In a 10 bar air actuator this shaft turns two racks' 15.7 mm stroke into 90 degrees and up to 32 Nm; it goes in from below through a 25 mm bore. Heights from the racks' mid-plane: the racks, module 1.25 and 20 degrees, have pitch lines 10.75 mm either side and span ±13; the lower bore starts at -29.5 and takes a bearing ring 1 x 3 and a 22 x 1.5 O-ring; above, a 14.3 mm bore from 23 takes an 11.5 x 1.5 O-ring and a 14 mm bush from 27 to 32, with two 1 mm washers and a DIN 471 circlip on the face at 32.5. A stop cam 7.8 thick sits at 14 on a 15 mm square (three corners rounded 3.3, one 7) and takes up to 3,500 N, with a 15 x 22 x 1 mm washer between it and the housing above; an 11 mm square stem reaches up to -16.5; the top, at 52.5, follows VDI/VDE 3845 with a 4 mm slot and M6. Yearly need: 3,000.

Sixteen teeth of module 1.25 roll 15.7 mm in a quarter turn. Shifted by 0.6 they have thicker roots, and their 24 mm tips still pass the 25 mm bore. C45 bar is turned with both journals in one chucking, then toothed, broached and nickel plated against damp.

A waist of 18.2 mm below the teeth lets a 50 mm hob run out before the 24.5 mm journal. The socket is a double square, so it fits the stem in steps of 45 degrees, and its drilled pilot runs 3 mm deeper to take the chips. Over its corners the waist leaves a wall of only 1.3 mm; taken as a plain tube it still shears at about 58 MPa.

The cam's square has one rounder corner and goes on one way only. Air on the larger lower journal pushes the pinion down with about 330 N, and the circlip on top carries it.

CAD program (CadQuery, mm):

```python
"""Pinion."""

import cadquery as cq
from math import atan, cos, pi, radians, sin, tan

DRILL_POINT = 140
M6 = (6, 1, 5)
SEAL_GROOVE, SEAL_DEPTH = 2, 1.2  # for cords of 1.5
RING_GROOVE = 3.15
F05_RECESS = 3
SQUARE = 11
SIDE = 65
HALF = SIDE / 2
LEAD_IN = 0.5
TAP_ROOM = 2
LOWER_BORE = 25
UPPER_BORE = 14.3
UPPER_BUSH_BORE = 14
MODULE, TEETH, SHIFT, PRESSURE_ANGLE, BACKLASH = 1.25, 16, 0.6, 20, 0.06
PITCH_R, TOOTH_PITCH = MODULE * TEETH / 2, pi * MODULE
RACK_LINE = PITCH_R + SHIFT * MODULE
TIP_R, ROOT_R = RACK_LINE + MODULE, RACK_LINE - 1.25 * MODULE
LOWER_JOURNAL, UPPER_JOURNAL, BEARING_T = LOWER_BORE - 0.5, UPPER_BUSH_BORE - 0.05, 1
WAIST_D = 18.2  # a hob of 50 runs out between teeth and journal
PINION_END, JOURNAL_TOP, TEETH_FROM, TEETH_TO = F05_RECESS - HALF, -21.7, -9.5, 14
LOWER_SEAL_AT, LOWER_RING_AT, UPPER_SEAL_AT = -28.5, -25.7, 24.2
SOCKET_DEPTH, SOCKET_PILOT, SOCKET_PILOT_DEPTH, SOCKET_MOUTH = 14, 11.5, 17, 16
WASHER_T = 1
CIRCLIP_D, CIRCLIP_W, CIRCLIP_AT = 13.4, 1.1, HALF + 2 * WASHER_T  # DIN 471 for a shaft of 14
PINION_TOP, FLATS, FLATS_L, NAMUR_SLOT, TOP_THREAD = HALF + 20, 10, 10, 4, 16  # VDI/VDE 3845 height, slot and M6
CAM_T = 7.8
CAM_SQUARE, CAM_CORNER, CAM_KEY_CORNER, CAM_PLAY = 15, 3.3, 7, 0.12  # the upper O-ring passes cam and washer untouched


def turned(*points):
    """A profile of (radius, z) revolved about Z."""
    return cq.Workplane("XZ").polyline(points).close().revolve(360, (0, 0, 0), (0, 1, 0))


def tube(bore, outside, length, at=0):
    return turned((bore / 2, at), (outside / 2, at), (outside / 2, at + length), (bore / 2, at + length))


def point_length(d):
    return d / 2 / tan(radians(DRILL_POINT / 2))


def drilled(d, depth):
    return turned((0, 0), (0, -depth - point_length(d)), (d / 2, -depth), (d / 2, 0))


def tapped(thread, length):
    """A countersunk tapped hole below z = 0."""
    d, _, drill = thread
    mouth = turned((0, 0), (0, -length), (d / 2, -length), (d / 2, -0.3), (d / 2 + 0.3, 0))
    return mouth.union(drilled(drill, length + TAP_ROOM))


def cam_square(play=0):
    """One corner is rounder than the rest, so the cam goes on one way only."""
    return (
        cq.Workplane("XY", origin=(0, 0, TEETH_TO))
        .rect(CAM_SQUARE - play, CAM_SQUARE - play)
        .extrude(CAM_T)
        .edges("|Z and (<X or <Y)")
        .fillet(CAM_CORNER)
        .edges(">XY")
        .fillet(CAM_KEY_CORNER)
    )


def polar(r, angle):
    return r * cos(angle), r * sin(angle)


def gear():
    base = PITCH_R * cos(radians(PRESSURE_ANGLE))
    slope = tan(radians(PRESSURE_ANGLE))
    half = (TOOTH_PITCH / 4 + SHIFT * MODULE * slope - BACKLASH / 2) / PITCH_R + slope - radians(PRESSURE_ANGLE)
    rolls = [((TIP_R / base) ** 2 - 1) ** 0.5 * (i / 6) ** 0.5 for i in range(7)]
    involute = [(base * (1 + t**2) ** 0.5, t - atan(t) - half) for t in rolls]  # radius, angle
    step = 2 * pi / TEETH

    outline = cq.Workplane("XY", origin=(0, 0, TEETH_FROM)).moveTo(*polar(ROOT_R, -half))
    for i in range(TEETH):
        middle = i * step
        rising = [polar(r, middle + a) for r, a in involute]
        falling = [polar(r, middle - a) for r, a in reversed(involute)]
        outline = (
            outline.lineTo(*rising[0])
            .spline(rising[1:], includeCurrent=True)
            .threePointArc(polar(TIP_R, middle), falling[0])
            .spline(falling[1:], includeCurrent=True)
            .lineTo(*polar(ROOT_R, middle + half))
            .threePointArc(polar(ROOT_R, middle + step / 2), polar(ROOT_R, middle + step - half))
        )
    return outline.close().extrude(TEETH_TO - TEETH_FROM)


PINION_GROOVES = [  # root diameter, width, lower wall
    (LOWER_BORE - 2 * SEAL_DEPTH, SEAL_GROOVE, LOWER_SEAL_AT),
    (LOWER_BORE - 2 * BEARING_T, RING_GROOVE, LOWER_RING_AT),
    (UPPER_BORE - 2 * SEAL_DEPTH, SEAL_GROOVE, UPPER_SEAL_AT),
    (CIRCLIP_D, CIRCLIP_W, CIRCLIP_AT),
]

lower, upper, waist = LOWER_JOURNAL / 2, UPPER_JOURNAL / 2, WAIST_D / 2
pinion = turned((0, PINION_END), (lower - 0.3, PINION_END), (lower, PINION_END + 0.3), (lower, JOURNAL_TOP),
                (waist, JOURNAL_TOP), (waist, TEETH_TO), (upper, TEETH_TO), (upper, PINION_TOP - 1),
                (upper - LEAD_IN, PINION_TOP), (0, PINION_TOP))
pinion = pinion.union(gear())
pinion = pinion.cut(turned((TIP_R - 1, TEETH_TO), (TIP_R + 1, TEETH_TO - 2), (TIP_R + 1, TEETH_TO)))  # leads into the racks
pinion = pinion.union(cam_square(CAM_PLAY))
for root, width, z in PINION_GROOVES:
    pinion = pinion.cut(tube(root, LOWER_BORE, width, z))

for angle in (0, 45):  # ISO 5211 double square
    square = cq.Workplane("XY", origin=(0, 0, PINION_END)).rect(SQUARE, SQUARE).extrude(SOCKET_DEPTH)
    pinion = pinion.cut(square.rotate((0, 0, 0), (0, 0, 1), angle))
pilot = drilled(SOCKET_PILOT, SOCKET_PILOT_DEPTH).rotate((0, 0, 0), (1, 0, 0), 180)
pinion = pinion.cut(pilot.translate((0, 0, PINION_END)))
pinion = pinion.cut(turned((0, PINION_END), (SOCKET_MOUTH / 2, PINION_END), (0, PINION_END + SOCKET_MOUTH / 2)))

# flats and slot run along Y, parallel to the disc of the valve that the stem turns
flats = (
    cq.Workplane("XY", origin=(0, 0, PINION_TOP))
    .pushPoints([(-FLATS, 0), (FLATS, 0)])
    .rect(FLATS, UPPER_BORE)
    .extrude(-FLATS_L)
)
slot = cq.Workplane("XY", origin=(0, 0, PINION_TOP)).rect(NAMUR_SLOT, UPPER_BORE).extrude(-NAMUR_SLOT)
pinion = pinion.cut(flats).cut(slot).cut(tapped(M6, TOP_THREAD).translate((0, 0, PINION_TOP)))

result = pinion
```
